- Upper shell and switch panel of a hand-held control for a welding machine, used with gloves on.
- It closes a base with a floor and two end walls: 160 mm over the ends, 95 mm wide, open above and along both sides. Lips at 70.5 mm above the floor's underside carry M3 nuts at ±70 mm lengthwise and ±39 mm across.
- Seven toggle switches go in the top. Each has a 6 mm threaded bush, 8 mm long, with a nut 2.5 mm high; the body below is 13 x 12 x 16 mm, and the lever ends 21 mm above the body. Six work in pairs across the panel, and one stands alone.
- A steel rod handle, 6 mm thick with legs 110 mm apart, is to be joined to one long side, 60 mm up.
- It will be dropped on concrete.
- Yearly need: 120.

Gloves set the panel's layout, and drops set its material. The shell is 1.5 mm DC01, laser-cut and folded to a U that covers the top and both long sides. Steel dents where a brittle case would crack, and the handle can be welded straight to it. Paint follows.

Inside it is 97 mm wide, which leaves 1 mm on each side of the base. Four 3.4 mm holes take the M3 screws.

The switch holes are 6.5 mm. Three pairs stand at -42, 18 and 46 mm along the panel, 24 mm either side of its middle line. The closest two toggles are 28 mm apart. The single switch is on the middle line at -12 mm, at least 38 mm from any other, so a finger finds it by position.

Sheet and nut take up 4 mm of the 8 mm bush.

The levers end 19.5 mm above the panel. Dropped on its face, a hood with nothing to guard them lands on them, which can break them or set the machine going. So a hoop of 6 mm steel rod is welded across each end of the top: 30 mm high, legs 60 mm apart, 74 mm from the middle of the panel. That keeps the levers 10.5 mm off a flat floor. The legs stand over the base's lips, which help to carry the blow. From the middle of the nearest switches to the rod is 25 mm, which leaves room for a gloved finger.

CAD program (CadQuery, mm):

```python
"""Pendant hood."""

import cadquery as cq

CLEAR = {3: 3.4, 4: 4.5, 5: 5.5, 6: 6.6, 8: 9, 10: 11, 12: 13.5}  # ISO 273 medium

CASE_T = 1.5
CASE_R = 1
PENDANT = (160, 100, 72)
PENDANT_TOGGLES = [(x, y) for x in (-42, 18, 46) for y in (-24, 24)] + [(-12, 0)]
HOOP_D, HOOP_H, HOOP_SPAN, HOOP_R, HOOP_X = 6, 30, 60, 10, 74  # higher than the levers, which end 19.5 above the panel


def hood_fold(size):
    length, width, top = size
    inside = (
        cq.Workplane("XY", origin=(0, 0, 0.5))
        .box(length, width - 2 * CASE_T, top - CASE_T - 0.5, centered=(True, True, False))
        .edges("|X and >Z")
        .fillet(CASE_R)
    )
    return (
        cq.Workplane("XY", origin=(0, 0, 0.5))
        .box(length, width, top - 0.5, centered=(True, True, False))
        .edges("|X and >Z")
        .fillet(CASE_R + CASE_T)
        .cut(inside)
    )


def lever_guard():
    """A hoop of bent rod, which stands on z = 0."""
    half, top = HOOP_SPAN / 2, HOOP_H - HOOP_D / 2
    path = (
        cq.Workplane("YZ")
        .moveTo(-half, 0)
        .lineTo(-half, top - HOOP_R)
        .tangentArcPoint((-half + HOOP_R, top), relative=False)
        .lineTo(half - HOOP_R, top)
        .tangentArcPoint((half, top - HOOP_R), relative=False)
        .lineTo(half, 0)
    )
    return cq.Workplane("XY", origin=(0, -half, 0)).circle(HOOP_D / 2).sweep(path)


guard = lever_guard()
hood = (
    hood_fold(PENDANT)
    .faces(">Z")
    .workplane(origin=(0, 0, PENDANT[2]))
    .pushPoints(PENDANT_TOGGLES)
    .hole(6.5, 2 * CASE_T)
    .faces(">Z")
    .workplane(origin=(0, 0, PENDANT[2]))
    .rarray(PENDANT[0] - 20, PENDANT[1] - 22, 2, 2)
    .hole(CLEAR[3], 2 * CASE_T)
)
for x in (-HOOP_X, HOOP_X):  # welded on
    hood = hood.union(guard.translate((x, 0, PENDANT[2])))

result = hood
```
